- Closes the top of a light hood and carries a viewing port and a camera post.
- Datum: x from the middle, y from the front foot line; the top face is level with the walls' upper edge, 750 above the bench.
- Walls: side walls 646 apart inside; their rear edges turn inward to x ±301, at y 496 to 498. The front wall leans back 11.3°, its inner face at y 152 at the top. The rear cover seats at y 498 and needs two M4 threads at x ±110, 14 below the top.
- Port: bore 46 at y 218, with four M4 screws from below at x ±30, y 218 ± 33.5.
- Post at y 460: a 12 mm spigot enters the roof between a 68 mm flange above and a 160 × 66 plate below.
- Two cross channels, 630 long, are welded to the underside at y 260 and 385. The camera lift, about 2 kg, hangs from them.
- Loads: 50 N on the port; 24 N m at the post, from the camera arm on it.
- 12 a year, coated with the walls.

The roof is a shallow tray of 2 mm 5052, laser-cut and bent, with its edges turned down 24 mm on all four sides. The front and side edges lie against the inner faces of the walls, where they are welded. The front edge is bent to the wall's 11.3° lean.

The rear edge ends at y 498 and holds two clinch nuts, which give the cover its upper fixing. The side edges stop 9 mm short of the front and rear bends, and there the flat top runs on as an ear into each corner. Without the ears all four corners let light in: the front ones are open by about 4 × 4 mm, the rear ones by 4 × 11 mm and a 2 mm slit along the walls' turned edges. The ears stand 0.3 mm off the walls, so that the roof slides in, and 1 mm off the ends of the bends; their tips are cut to clear the walls' own bends. No gap is wider than 1 mm, so once the roof is in the walls, a run of weld closes them all. It is dressed flush before coating.

Two millimetres alone would dish under the post's 24 N m. I leave the sheet thin and flat there, because the flange and the plate clamp it from both sides and the cross channels stiffen the span.

The port hole is 48 mm, so its edge stays out of the 46 mm bore. The post's hole is 12.3 mm and locates the spigot.

The model, in build123d:

```python
"""Roof."""

import math
from build123d import *

WIDTH, DEPTH, HEIGHT, ROOF_DEPTH = 650, 500, 750, 350
LEAN = math.atan2(DEPTH - ROOF_DEPTH, HEIGHT)
SHEET, RADIUS = 2, 2  # wall and inside bend radius
BEND = SHEET + RADIUS
LIP, RELIEF = 24, 1  # inward flanges and corner relief
EAR, EAR_TIP, EAR_PLAY = 8, 1.5, 0.3  # flat ears close the corners: neck, cut at the tip, gap to the walls; the gaps are welded shut
SIDE_X = WIDTH / 2
REAR_Y = DEPTH - SHEET
LIP_HOLE = 14  # screws stand this far inside the outer face
COVER_TOP_XS = (-110, 110)
CLEAR = {3: 3.4, 4: 4.5, 5: 5.5, 6: 6.6}
CLINCH = {3: (4.2, 6.3, 1.5), 4: (5.4, 7.9, 2), 5: (6.4, 8.7, 2)}  # shank, body, height
PORT_Y = 218
PORT_D = 46
PORT_SCREWS = [(x, y) for x in (-30, 30) for y in (-33.5, 33.5)]
POST_Y = 460
POST_SPIGOT = (12, 6)
X, Y, Z = Vector(1, 0, 0), Vector(0, 1, 0), Vector(0, 0, 1)
FRONT = Vector(0, -math.cos(LEAN), math.sin(LEAN))


def at(point, up, across=None):
    return Plane(Vector(point), x_dir=across, z_dir=up).location


def front(x, z, behind=0):
    """The point at height z that lies so far behind the sloping front."""
    return Vector(x, z * math.tan(LEAN) + behind / math.cos(LEAN), z)


def rear(x, z, y):
    """A place on an upright sheet, seen from behind."""
    return at((x, y, z), Y, -X)


COVER_TOPS = [(x, HEIGHT - LIP_HOLE) for x in COVER_TOP_XS]


def outline(*corners):
    return Face(Wire.make_polygon([Vector(c) for c in corners]))


def wall(out, *corners):
    """A flat wall that faces out. Its corners are given on the bends' centre lines."""
    extrude(outline(*(Vector(c) + out * RADIUS for c in corners)), SHEET, dir=out)


def fold(start, end, out, new):
    """The bend about start-end between a wall that faces out and one that faces new."""
    start, end = Vector(start), Vector(end)
    edge = outline(start + out * RADIUS, end + out * RADIUS, end + out * BEND, start + out * BEND)
    revolve(edge, Axis(start, out.cross(new)), out.get_angle(new))


def lip(start, end, out, new, wide=LIP - BEND, mitres=(0, 0)):
    """An edge flange, relieved at both ends."""
    along = (Vector(end) - Vector(start)).normalized()
    start, end = Vector(start) + along * RELIEF, Vector(end) - along * RELIEF
    reach = out.cross(new).normalized().cross(new) * wide
    fold(start, end, out, new)
    wall(new, start, end, end + reach - along * wide * mitres[1], start + reach + along * wide * mitres[0])


def pierce(d, places):
    with Locations(*places):
        Hole(d / 2, SHEET + 0.5)


x, y1, z = SIDE_X - SHEET - BEND, REAR_Y - BEND, HEIGHT - BEND
brow = lambda x: front(x, z, SHEET + BEND)
y0, ear_x = brow(x).Y, SIDE_X - SHEET - EAR_PLAY
ear_y0, ear_y1 = front(x, HEIGHT, SHEET).Y + EAR_PLAY, REAR_Y - SHEET - EAR_PLAY
half = [(x, y0), (x, ear_y0), (ear_x - EAR_TIP, ear_y0), (ear_x, ear_y0 + EAR_TIP), (ear_x, y0 + EAR), (x, y0 + EAR),
        (x, y1 - EAR), (ear_x, y1 - EAR), (ear_x, ear_y1 - EAR_TIP), (ear_x - EAR_TIP, ear_y1), (SIDE_X - LIP, ear_y1), (SIDE_X - LIP, y1)]
with BuildPart() as piece:
    wall(Z, *((u, v, z) for u, v in half), *((-u, v, z) for u, v in half[::-1]))
    lip(brow(-x), brow(x), Z, FRONT)
    lip((LIP - SIDE_X, y1, z), (SIDE_X - LIP, y1, z), Z, Y)
    for side in (-1, 1):
        lip(brow(side * x) + Y * EAR, (side * x, y1 - EAR, z), Z, X * side)
    pierce(PORT_D + 2, [Pos(0, PORT_Y, HEIGHT)])
    pierce(CLEAR[4], [Pos(x, PORT_Y + y, HEIGHT) for x, y in PORT_SCREWS])
    pierce(POST_SPIGOT[0] + 0.3, [Pos(0, POST_Y, HEIGHT)])
    pierce(CLINCH[4][0], [rear(*p, REAR_Y) for p in COVER_TOPS])

result = piece.part
```
